The open side of a control cabinet, 320 wide and 426 high between its floor and roof sheets, needs a cover that comes off for service. It lies on lips 24 wide along both upright edges, which have M4 threads 147 either side of the middle, 40 and 386 above the floor sheet, and it may not stand out past the floor and roof, which end 2 mm beyond the lips. The electronics inside run on 230 V mains and give off about 50 W with no fan, fingers must be kept out, the cover must be earthed by a lead from the cabinet, and 30 covers are needed a year.

Two millimetres of depth and a flat seat call for a plain sheet: DC01, 2 mm thick, laser-cut and then coated. At 316 x 424 mm it drops between floor and roof with 1 mm to spare above and below, and ends flush with them. Four 4.5 mm holes match the lips' threads.

The coat insulates the cover from the lips, so the screws can't be trusted to earth it. An M6 earth stud is welded to the inner face before coating, 125 mm above the floor sheet and 100 mm to the right of the middle as seen from outside, and is masked while the sheet is coated. It is a bought part, and the program below leaves it out.

With no fan, most of the heat leaves through the cabinet's own walls: about 0.4 m2 of free sheet at 5.5 W/m2K sheds some 44 W at 20 K above the room. Draught adds about 10 W. For that there are two fields of slots, one centred 60 mm above the floor sheet and one 60 mm below the roof, and warm air that rises out of the upper field draws cool air in through the lower. Each field has twelve slots of 50 x 3 mm, about 18 cm2 open. A width of 3 mm keeps fingers out, and the 7 mm webs between slots keep the sheet stiff.

The slots do let fine dust in, so the cabinet needs cleaning now and then.

The part in CadQuery (millimetres):

```python
"""Cabinet lid, drawn lying flat: x runs from the middle, y is the height above the floor sheet, and z points out of the cabinet."""

import cadquery as cq

CLEAR = {3: 3.4, 4: 4.5, 5: 5.5, 6: 6.6, 8: 9}  # ISO 273
BASE_T = 20
CASTOR_H = 70
DECK = CASTOR_H + BASE_T
RAIL_TOP = DECK + 80
CABINET_Y = 160
CABINET_T = 2
CABINET_TOP = 600
CABINET_H = CABINET_TOP - RAIL_TOP - 2 * CABINET_T
LID_SCREWS = [(y, z) for y in (-147, 147) for z in (40, CABINET_H - 40)]

lid = (
    cq.Workplane("XY", origin=(0, CABINET_H / 2, 0))
    .box(2 * CABINET_Y - 4, CABINET_H - 2, CABINET_T, centered=(True, True, False))
    .edges("|Z")
    .fillet(3)
    .faces(">Z")
    .workplane(origin=(0, 0, 0))
    .pushPoints(LID_SCREWS)
    .hole(CLEAR[4])
)

for y in (60, CABINET_H - 60):  # vents
    vents = (
        cq.Workplane("XY", origin=(0, y, 0))
        .rarray(60, 10, 3, 4)
        .slot2D(50, 3)
        .extrude(CABINET_T)
    )
    lid = lid.cut(vents)

result = lid
```
